When our walking robot falls on its front, this cover must keep 230 N, pushing backward, off a live circuit board. One a year.

Datum: midway between the hip centres; x right, y forward, z up, in mm. The board is 94 wide, z 72 to 90, with its front at y 21.6. Posts 7 wide back it at x ±22.5. There, 3 mm pegs reach y 24 at z 85.5, and M2 screws go into nuts at z 76.5. Live pins show behind the board; the waist fork's front is at y 17.

On the board's front are a power inlet (15.5 wide, out to y 30, top at z 87.9) and two sockets at x ±13.8, 5 thick. All open downward, and their plugs are pulled by hand. The hips' own frames reach y 33.

At each end of the board, three leads run forward and must be tied at y 15, z 79.

The blow has to go round the board's parts, so two solid ribs, 7 mm wide, stand right over the posts. At 18 mm high they see about 230 / (2 × 7 × 18) = 0.9 MPa before the holes are taken off. The face is at y 32.5, just behind the front of the hips' frames, and the wings slope back so that a floor meets only the middle. All this prints in resin as one lid with walls of 2 to 5 mm, but for the ribs' sides, which thin to (7 − 4.6) / 2 = 1.2 mm beside the screws' counterbores.

The underside is open for the inlet and both plugs, with a finger notch at each side of the inlet. A roof reaches back over the live pins and stops 0.7 mm short of the waist fork, so the ribs seat first and the roof takes no load.

One peg hole locates the guard. The other is a 4 mm slot, which takes up scatter in the print. Two M2 screws sit in deep counterbores. A cheek at each end has slots for the leads' tie.

CAD program (OpenSCAD, mm):

```openscad
// Hub guard. A lid over the hub's parts and live pins, open below for the inlet and two plugs. Its wings slope back, so a floor meets only
// its middle, and two solid ribs pass that blow to the posts. A cheek at each end takes the tie for a leg's leads

$fn = 96;
eps = 0.01;

AX_HORN_FACE = 20.5;
WIRE_D = 1.4;
M2_BORE = 4.6;
PLAY = 0.2;
LEAD_IN = 0.5;
ARM_OUT = 24;
DEPTH = 17;
TIE_HALF = 3.2;
TIE_W = 2.5;
TIE_T = 1;
HUB_W = 94;
HUB_H = 18;
HUB_T = 1.6;
HUB_Y = 20;
HUB_Z = 81;
HUB_HOLE_X = 22.5;
HUB_HOLE_Y = 4.5;
PEG_H = 4;
// holes in board and guard, ISO 273 medium, and the length of the guard's slot
PEG_HOLE = 3.4;
HUB_SCREW_HOLE = 2.4;
PEG_SLOT = 4;
HUB_HOLES = [for (x = [-1, 1]) [x * HUB_HOLE_X, -HUB_HOLE_Y]];
HUB_PEGS = [for (x = [-1, 1]) [x * HUB_HOLE_X, HUB_HOLE_Y]];
POST_W = 7;
LEG_SOCKET_Y = -2;
PELVIS_SOCKET_Y = -6;
INLET_Y = 5;
INLET_W = 15.5;
INLET_HEEL = 1.85;
// its face, wall, wing tips, room for the parts, screw seats
GUARD_Y = 32.5;
GUARD_T = 2;
GUARD_TIP = 27;
GUARD_ROOM = 27.5;
GUARD_SEAT = 24;
ROOF_GAP = 0.7;  // between its roof and the waist fork
CHEEK_REAR = 10;
CHEEK_TOP = 86;
CHEEK_TIE_Y = 15;
CHAMFER = 1;

TIE_BACK = ARM_OUT - AX_HORN_FACE - WIRE_D;  // the wall that is left under a tie round three leads
CHEEK_X = HUB_W / 2 + PLAY + TIE_BACK;

back = HUB_Y + HUB_T;
foot = HUB_Z - HUB_H / 2;
top = HUB_Z + HUB_H / 2;
roof = top + PLAY + GUARD_T;
bay = HUB_HOLE_X - POST_W / 2;
rib = HUB_HOLE_X + POST_W / 2;
inlet = INLET_W / 2 + LEAD_IN;

plan = [[CHEEK_X, back], [CHEEK_X, GUARD_TIP], [rib, GUARD_Y],
        [-rib, GUARD_Y], [-CHEEK_X, GUARD_TIP], [-CHEEK_X, back]];
wing = [[rib, back - eps], [HUB_W / 2 - GUARD_T, back - eps],
        [HUB_W / 2 - GUARD_T, GUARD_TIP - GUARD_T], [rib, GUARD_ROOM]];
notch = [[inlet, GUARD_Y + eps], [bay, GUARD_Y + eps], [bay, back - eps],
         [inlet - 1, back - eps], [inlet - 1, GUARD_Y - GUARD_T], [inlet, GUARD_Y - GUARD_T]];
side_profile = [[back - eps, foot], [GUARD_Y - CHAMFER, foot], [GUARD_Y, foot + CHAMFER],
                [GUARD_Y, roof - CHAMFER], [GUARD_Y - CHAMFER, roof], [back - eps, roof]];

function about(middle, width) = [middle - width / 2, middle + width / 2];

// A box between two values on each axis.
module block(x, y, z) {
    translate([x[0], y[0], z[0]])
        cube([x[1] - x[0], y[1] - y[0], z[1] - z[0]]);
}

module round_bar(d, z0, z1, at = [[0, 0]]) {
    for (p = at)
        translate([p[0], p[1], z0])
            cylinder(d = d, h = z1 - z0);
}

module prism(points, z0, z1) {
    translate([0, 0, z0])
        linear_extrude(z1 - z0)
            polygon(points);
}

module both_sides() {
    children();
    mirror([1, 0, 0]) children();
}

// Two slots for a cable tie that lies across y = 0.
module tie_slots(z0, z1) {
    both_sides()
        block([TIE_HALF - TIE_T, TIE_HALF + 2 * PLAY], about(0, TIE_W + 2 * PLAY), [z0, z1]);
}

// The hub's board: z toward the guard's face, y up.
module hub_seat() {
    translate([0, HUB_Y, HUB_Z])
        rotate([90, 0, 180])
            children();
}

// Where a leg's leads are tied on the hub's guard: z outward.
module cheek_seat() {
    translate([CHEEK_X, CHEEK_TIE_Y, HUB_Z + LEG_SOCKET_Y])
        rotate([0, 90, 0])
            children();
}

module shell() {
    intersection() {
        union() {
            prism(plan, foot, top);
            block([-rib, rib], [back, GUARD_Y], [top - eps, roof]);
        }
        rotate([90, 0, 90])
            linear_extrude(2 * CHEEK_X + 2, center = true)
                polygon(side_profile);
    }
}

difference() {
    union() {
        shell();
        // A roof covers the pins behind the board, and stops short of the waist fork so that the ribs seat first
        block([-rib, rib], [DEPTH + ROOF_GAP, back + eps], [top + PLAY, roof]);
        both_sides()
            block([CHEEK_X - TIE_BACK, CHEEK_X], [CHEEK_REAR, back + eps], [foot, CHEEK_TOP]);
    }

    block([-bay, bay], [back - eps, GUARD_ROOM], [foot - eps, top + PLAY]);
    block([-inlet, inlet], [back - eps, GUARD_Y - GUARD_T],
          [foot - eps, HUB_Z + INLET_Y + INLET_HEEL + LEAD_IN]);

    both_sides() {
        prism(wing, foot + GUARD_T, top - GUARD_T);
        // A notch for the finger that pulls the plug, open to the inlet's pocket
        prism(notch, foot - eps, HUB_Z + PELVIS_SOCKET_Y);
        cheek_seat()
            tie_slots(-TIE_BACK - eps, eps);
    }

    hub_seat() {
        round_bar(HUB_SCREW_HOLE, HUB_T - eps, GUARD_Y - HUB_Y + eps, HUB_HOLES);
        round_bar(M2_BORE, GUARD_SEAT - HUB_Y, GUARD_Y - HUB_Y + eps, HUB_HOLES);
        // One peg locates the guard, and the other clocks it in a slot
        round_bar(PEG_HOLE, HUB_T - eps, PEG_H + LEAD_IN, [HUB_PEGS[0]]);
        hull()
            round_bar(PEG_HOLE, HUB_T - eps, PEG_H + LEAD_IN,
                      [for (x = about(0, PEG_SLOT - PEG_HOLE)) HUB_PEGS[1] + [x, 0]]);
    }
}
```
